Heights are from the floor under the wheel.

- First wheel after a servo's motor: 45 teeth, 4,770 rpm, greased.
- Driven by a 12-tooth brass pinion: module 0.3, 20°, shift +0.4, 8.55 away, face from 0 to 1.6. Tooth force at stall 4.4 N.
- Passes 26 mN m to a steel pinion on the same axis, whose knurled hub, 3 across, spans 1.15 to 2.35. The pinion's teeth begin above that.
- A fixed boss, 4.2 across, stands round the axis up to 1.1.
- An output shaft, 6.5 across, passes 10.4 from the axis. Another wheel overlaps from 2.75 up.
- It should run quietly. 20,000 a year.

With 4.4 N on a tooth, plastic is enough, but with little in hand. The teeth are 0.49 thick at the root, and the force acts at most 0.64 above it: 6 x 4.4 x 0.64 / (1.3 x 0.49²) = 54 MPa, where acetal yields at about 65 at room temperature. Over a hot motor, at 80 °C, it yields at only about 35. But near the tip two teeth share the force; one alone takes it at most 0.46 above the root, and a winding as hot gives a fifth less torque: 0.8 x 6 x 4.4 x 0.46 / (1.3 x 0.49²) = 31 MPa. Acetal runs quietly against brass, and it is moulded straight onto the knurled hub, which saves a press fit.

The toothed disc is 1.3 thick and starts 0.2 above the floor. At 13.9 over the tips it passes the output shaft with 0.22 to spare. The hub stands higher than the disc, so the wheel is dished: a recess 4.7 across and 1.1 deep clears the boss, and a collar 7 across reaches up to the pinion's teeth. The steel hub stands 0.15 proud below and takes the thrust.

The teeth are 0.06 thin to allow for moulding scatter. The gate lies in a dimple 0.5 deep, so that its vestige can't rub on the floor.

CAD program (CadQuery, mm):

```python
"""Wheel A. Here z = 0 is the underside of the toothed disc, 0.2 above the floor.

CENTRE_BOSS_Z, WHEEL_A_Z and GEAR_A_Z are heights from the servo's bottom, where the floor lies at 22.2.
"""

from math import acos, cos, pi, radians, sin, tan
import cadquery as cq

ROOT_R = 0.3
FAST_STAGE = (0.3, 12, 45, 0.4, 20)  # module, pinion teeth, wheel teeth, the shift that the pinion gains and the wheel gives up, pressure angle
MOULDED_BACKLASH = 0.06  # by which each gear's teeth are thin
END_FLOAT = 0.2  # of each pin, each pin's gears and the output shaft
THRUST = 0.15
HUB_D = 3
HUB_A_L = 1.2
DISH_D, DISH_HUB_D = 4.7, 7  # the recess over the fixed boss, and the collar round the hub
GATE_R, GATE_SINK = 3.5, (1.5, 0.5)  # the gate lies in a dimple, so that its vestige clears the floor
WHEEL_A_W = 1.3
CENTRE_BOSS_Z = 23.3
WHEEL_A_Z = 22.4
GEAR_A_Z = CENTRE_BOSS_Z + END_FLOAT / 4
DISH_A = GEAR_A_Z + THRUST - WHEEL_A_Z


def circles(part, radius, z):
    """The round edges of that radius at height z."""
    return part.edges("%CIRCLE").filter(lambda e: abs(e.radius() - radius) < 0.01 and abs(e.Center().z - z) < 0.01)


def tip_radius(gear):
    module, teeth, shift, _ = gear
    return module * (teeth / 2 + 1 + shift)


def wheel_of(stage):
    return stage[0], stage[2], -stage[3], stage[4]


def gear_plan(gear, backlash):
    """An involute spur gear with a tooth on +x."""
    module, teeth, shift, pressure_angle = gear
    alpha, pitch_r = radians(pressure_angle), module * teeth / 2
    base_r, tip_r, root_r = pitch_r * cos(alpha), tip_radius(gear), pitch_r - module * (1.25 - shift)
    foot_r, thickness = max(base_r, root_r), module * (pi / 2 + 2 * shift * tan(alpha)) - backlash
    radii = [foot_r + (tip_r - foot_r) * (k / 4) ** 1.5 for k in range(5)]

    def half(r):
        roll = acos(min(1, base_r / r))
        return thickness / (2 * pitch_r) + tan(alpha) - alpha - tan(roll) + roll

    def at(r, angle):
        return r * cos(angle), r * sin(angle)

    step = 2 * pi / teeth
    plan = cq.Workplane("XY").moveTo(*at(root_r, -half(foot_r)))
    for middle in (k * step for k in range(teeth)):
        if root_r < base_r:
            plan = plan.lineTo(*at(foot_r, middle - half(foot_r)))
        plan = (
            plan.spline([at(r, middle - half(r)) for r in radii[1:]], includeCurrent=True)
            .threePointArc(at(tip_r, middle), at(tip_r, middle + half(tip_r)))
            .spline([at(r, middle + half(r)) for r in radii[-2::-1]], includeCurrent=True)
        )
        if root_r < base_r:
            plan = plan.lineTo(*at(root_r, middle + half(foot_r)))
        plan = plan.threePointArc(at(root_r, middle + step / 2), at(root_r, middle + step - half(foot_r)))
    return plan.close()


def dished_wheel(width, dish, hub_l, bore, backlash):
    height = dish + hub_l - THRUST
    return (
        gear_plan(wheel_of(FAST_STAGE), backlash)
        .extrude(width)
        .union(cq.Workplane("XY").circle(DISH_HUB_D / 2).extrude(height))
        .cut(cq.Workplane("XY").circle(DISH_D / 2).extrude(dish))
        .cut(cq.Workplane("XY").circle(bore / 2).extrude(height))
    )


wheel = dished_wheel(WHEEL_A_W, DISH_A, HUB_A_L, HUB_D, MOULDED_BACKLASH)
wheel = circles(wheel, DISH_HUB_D / 2, WHEEL_A_W).add(circles(wheel, DISH_D / 2, DISH_A)).fillet(ROOT_R)
wheel = wheel.cut(cq.Workplane("XY").center(GATE_R, 0).circle(GATE_SINK[0] / 2).extrude(GATE_SINK[1]))

result = wheel
```
